Cylinder and jaw guide in one, 200 a year. Datum: mounting plate z 0, piston axis; mm.
- Cover below, to z 6, with a 19.95 spigot to z 9.5. From below: M5 at ±11, ±22; M3 at y ±15.5; 4 mm dowels at y ±22.
- Piston for a 20 bore, 6 bar; with its clip and the bush's flange it needs room up to z 42.5; 10 mm rod upward through a bush 14 x 7, an O-ring 10 x 1.5 and a wiper 14 x 3.
- Wedge on the rod: 10 x 30, ±0.5 in y, underside at z 60 when shut.
- Two jaws sliding in y at z 79: runners 23.94 x 9.94, necks 18. Each has a 4 mm cross pin at y 6 shut, 10 open. Lift 625 N.
- Hood on top at z 89.7: M2.5 at x ±12.8.
- M5 air fittings; T-slot cylinder switches.
- Room: a deck ends 19 from the axis in x; y ±51.25.
- Chips and coolant enter the wedge space.

One block keeps piston, rod and jaw guide in line. It is 6061, milled and bored from four sides, then hard anodised because the jaws and the piston's seal and guide ring run on it.

At 35.5 mm wide it clears the deck. The bore, bush seat and rod seal are all reached from below. Switch slots at y ±10 leave about 4 mm to the bore, and 6 bar stresses that wall by only 0.6 × 20/(2 × 4) = 1.5 MPa.

The jaws run in a T-slot 24 x 10 mm, with lips 5.7 mm high above the runners against lift. Slots in the neck, 4.5 mm wide with end centres 6 and 10 mm from the middle in y, let their cross pins be pressed in with the jaws shut and driven out with them open. The drift meets each pin through a 3 mm hole at y ±10 in the opposite wall. A plain 4.5 mm hole at y ±6 would let the pins in but not out: it would end 8.25 mm from the middle, and with the jaws open the pin reaches to 12 mm.

The wedge's pocket has its floor 4.5 mm below the wedge. Two 8 mm troughs cross that floor and open at both sides, so chips and coolant can drain.

CAD program (CadQuery, mm):

```python
"""Gripper body."""

import cadquery as cq

PITCH = {2.5: 0.45, 3: 0.5, 4: 0.7, 5: 0.8, 8: 1.25, 10: 1.5}  # ISO 261
TAP_DRILL = {2.5: 2.05, 3: 2.5, 4: 3.3, 5: 4.2, 8: 6.8, 10: 8.5}
DOWEL_D = 4
DOWEL_SLIP = DOWEL_D + 0.02
BREAK = 0.4
LEAD = 0.5
HALF_L = 200
LOWER_T, POST_GAP, UPPER_T, RIB_H = 15, 82, 15, 12  # heights
Z_UNDER = LOWER_T + POST_GAP
Z_DECK = Z_UNDER + UPPER_T
Z_SEAT = Z_DECK + RIB_H
LEDGE_T = 5
RAIL_H = 15.5
LIP_DROP = 0.5
Z_LEDGE = Z_SEAT + LEDGE_T
Z_BAR = Z_LEDGE - LIP_DROP
Z_RAIL = Z_BAR - RAIL_H
FINGER_BASE_T = 8
BORE_D = 20
ROD_HOLE_D = 10.2
RESERVE = 1
ROD_SEAL_D = 12.5
ROD_SEAL_W = 2
FACE_SEAL_D, FACE_SEAL_DEPTH = 24, 1.2  # recess for an O-ring 20 x 1.5
CLIP_TOP = 15
BUSH_D = 14
BUSH_FLANGE_T = 2
BUSH_DRILL, REAM_SHORT = 13.5, 0.7  # the seat is reamed short of its drilled floor
PORT_THREAD, PORT_PILOT, PORT_D, PORT_DROP = 4.8, 6.1, 2, 1.5  # M5 air ports
SLOT_Y, SLOT_MOUTH, SLOT_W, SLOT_H, SLOT_DEPTH = 10, 5.2, 6.7, 3.3, 5.5  # T-slot for standard cylinder switches
COVER_SCREW_Y = 15.5
COVER_THREAD = 7
WIPER_D = 14
WIPER_H = 3
GRIP_W, GRIP_L, NECK_L, SHOULDER_R, SHOULDER_BEVEL = 35.5, 57.5, 49.5, 1.5, 1.2
NECK_W = GRIP_W - 2 * SHOULDER_R
COVER_T, SPIGOT_TOP, SHOULDER_Z, SLOT_END = 6, 9.5, 52, 46
HOOD_PLAY = 0.3
HOOD_SCREW_X = 12.8
HOOD_THREAD = 4.3
GRIP_TOP = Z_RAIL - FINGER_BASE_T - HOOD_PLAY - LOWER_T
GRIP_STROKE, JAW_STROKE = 12, 4
ROD_HEAD_T = 3
GRIP_SHOULDER = SPIGOT_TOP + RESERVE + ROD_HEAD_T
GRIP_ROOF = GRIP_SHOULDER + CLIP_TOP + GRIP_STROKE + BUSH_FLANGE_T
GRIP_PORTS = (GRIP_ROOF - PORT_DROP, SPIGOT_TOP + 2)  # close, open
GRIP_BUSH_L, POCKET_W, POCKET_L, POCKET_R, POCKET_Z = 7, 17, 36, 5.5, 55.5
WEDGE_Z = 60
CAM_LOW = 7
JAW_PIN_Y = 6
JAW_Z = WEDGE_Z + CAM_LOW + GRIP_STROKE
WAY_W = 24
WAY_H = 10
WAY_NECK = 18.4
ACCESS_D = 4.5
DRIFT_D = 3
DRAIN_D, DRAIN_Y, DRAIN_Z = 8, 13, POCKET_Z + 1  # two troughs across the pocket's floor, open at both sides
GRIP_SCREW = (11, 22)
GRIP_THREAD = 11
GRIP_DOWEL_DEPTH = 5.5
UP, DOWN = (0, 0, 1), (0, 0, -1)
BOTH = (-1, 1)


def four(x, y, z=0):
    return [(i * x, j * y, z) for i in BOTH for j in BOTH]


def pair(x, y, z=0):
    return [(x, j * y, z) for j in BOTH]


def drilled(part, points, into, d, depth, lead=0):
    """Holes that start at the points and run along `into`, with a 45 degree lead-in."""
    for p in points:
        part = part.cut(cq.Workplane(cq.Plane(p, normal=into)).circle(d / 2).extrude(depth))
        if lead:
            part = part.cut(
                cq.Workplane(obj=cq.Solid.makeCone(d / 2 + lead, d / 2, lead, cq.Vector(*p), cq.Vector(*into)))
            )
    return part


def pilot_depth(size, depth):
    return depth + 2 * PITCH[size]


def tapped(part, points, into, size, depth):
    """Blind threads over a deeper pilot hole."""
    part = drilled(part, points, into, size, depth)
    return drilled(part, points, into, TAP_DRILL[size], pilot_depth(size, depth))


def block(width, length, z0, z1, radius=0):
    """A centred block between two heights, with rounded upright edges."""
    solid = cq.Workplane("XY", origin=(0, 0, z0)).rect(width, length).extrude(z1 - z0)
    return solid.edges("|Z").fillet(radius) if radius else solid


def bevel(part, plane, u, v, along_u, along_v):
    """Takes a 45 degree strip off the straight edge that passes through (u, v) of the plane."""
    strip = (
        cq.Workplane(plane)
        .polyline([(u, v), (u + along_u, v), (u, v + along_v)])
        .close()
        .extrude(HALF_L, both=True)
    )
    return part.cut(strip)


def air_ports(part, x, heights):
    """M5 ports in the face at x, drilled on into the bore."""
    mouths, into = [(x, 0, z) for z in heights], (-1 if x > 0 else 1, 0, 0)
    part = drilled(part, mouths, into, 5, PORT_THREAD)
    part = drilled(part, mouths, into, TAP_DRILL[5], PORT_PILOT)
    return drilled(part, mouths, into, PORT_D, abs(x) - BORE_D / 2 + 0.5)


def switch_slot(part, x, y, z0, z1):
    """A T-slot in the face at x, between the centres z0 and z1."""
    into = -1 if x > 0 else 1
    for width, start, depth in ((SLOT_MOUTH, 0, SLOT_DEPTH), (SLOT_W, SLOT_DEPTH - SLOT_H, SLOT_H)):
        plane = cq.Plane((x + into * start, y, (z0 + z1) / 2), UP, (into, 0, 0))
        part = part.cut(cq.Workplane(plane).slot2D(z1 - z0 + width, width).extrude(depth))
    return part


def cylinder_bore(part, mouth, roof, bush_l, top):
    """Seal recess, bore, bush seat, rod seal pocket and rod hole, from the open end upward."""
    part = drilled(part, [(0, 0, mouth)], UP, FACE_SEAL_D, FACE_SEAL_DEPTH)
    part = drilled(part, [(0, 0, mouth + FACE_SEAL_DEPTH)], UP, BORE_D, roof - mouth - FACE_SEAL_DEPTH, BREAK)
    part = drilled(part, [(0, 0, roof)], UP, BUSH_D, bush_l - REAM_SHORT, BREAK)
    part = drilled(part, [(0, 0, roof)], UP, BUSH_DRILL, bush_l)
    part = drilled(part, [(0, 0, roof + bush_l)], UP, ROD_SEAL_D, ROD_SEAL_W)
    return drilled(part, [(0, 0, roof)], UP, ROD_HOLE_D, top - roof)


def pin_ways(part, s):
    """Cuts one side of the neck: a slot where a jaw's pin goes in with the jaws shut and comes out with them open, and a hole through which a drift meets the other jaw's pin."""
    into, wall = (-s, 0, 0), (NECK_W - WAY_NECK) / 2
    plane = cq.Plane((s * NECK_W / 2, s * (JAW_PIN_Y + JAW_STROKE / 2), JAW_Z), (0, 1, 0), into)
    part = part.cut(cq.Workplane(plane).slot2D(JAW_STROKE + ACCESS_D, ACCESS_D).extrude(wall))
    return drilled(part, [(s * NECK_W / 2, -s * (JAW_PIN_Y + JAW_STROKE), JAW_Z)], into, DRIFT_D, wall)


body = (
    block(GRIP_W, GRIP_L, COVER_T, SHOULDER_Z)
    .edges("|Y and >Z")
    .fillet(SHOULDER_R)
    .intersect(block(GRIP_W, GRIP_L, COVER_T, SHOULDER_Z, BREAK))
    .union(block(NECK_W, NECK_L, SHOULDER_Z, GRIP_TOP, BREAK))
)
for s in BOTH:
    body = bevel(body, "YZ", s * GRIP_L / 2, SHOULDER_Z, -s * SHOULDER_BEVEL, -SHOULDER_BEVEL)
    body = bevel(body, "YZ", s * NECK_L / 2, GRIP_TOP, -s * LEAD, -LEAD)
    body = bevel(body, "XZ", s * NECK_W / 2, GRIP_TOP, -s * LEAD, -LEAD)
body = (
    body.cut(block(WAY_W, 2 * GRIP_L, JAW_Z - WAY_H / 2, JAW_Z + WAY_H / 2))
    .cut(block(WAY_NECK, 2 * GRIP_L, JAW_Z, GRIP_TOP))
    .cut(block(POCKET_W, POCKET_L, POCKET_Z, JAW_Z, POCKET_R))
)
body = cylinder_bore(body, COVER_T, GRIP_ROOF, GRIP_BUSH_L, POCKET_Z)
body = drilled(body, [(0, 0, POCKET_Z)], DOWN, WIPER_D, WIPER_H, BREAK)
body = drilled(body, pair(-GRIP_W / 2, DRAIN_Y, DRAIN_Z), (1, 0, 0), DRAIN_D, GRIP_W)
body = tapped(body, [(s * HOOD_SCREW_X, 0, GRIP_TOP) for s in BOTH], DOWN, 2.5, HOOD_THREAD)
body = tapped(body, four(*GRIP_SCREW, COVER_T), UP, 5, GRIP_THREAD)
body = tapped(body, pair(0, COVER_SCREW_Y, COVER_T), UP, 3, COVER_THREAD)
body = drilled(body, pair(0, GRIP_SCREW[1], COVER_T), UP, DOWEL_SLIP, GRIP_DOWEL_DEPTH, BREAK)
body = air_ports(body, -GRIP_W / 2, GRIP_PORTS)
body = air_ports(body, GRIP_W / 2, GRIP_PORTS[:1])  # for a pressure switch
for s in BOTH:
    for y in BOTH:
        body = switch_slot(body, s * GRIP_W / 2, y * SLOT_Y, 0, SLOT_END)
    body = pin_ways(body, s)

result = body
```
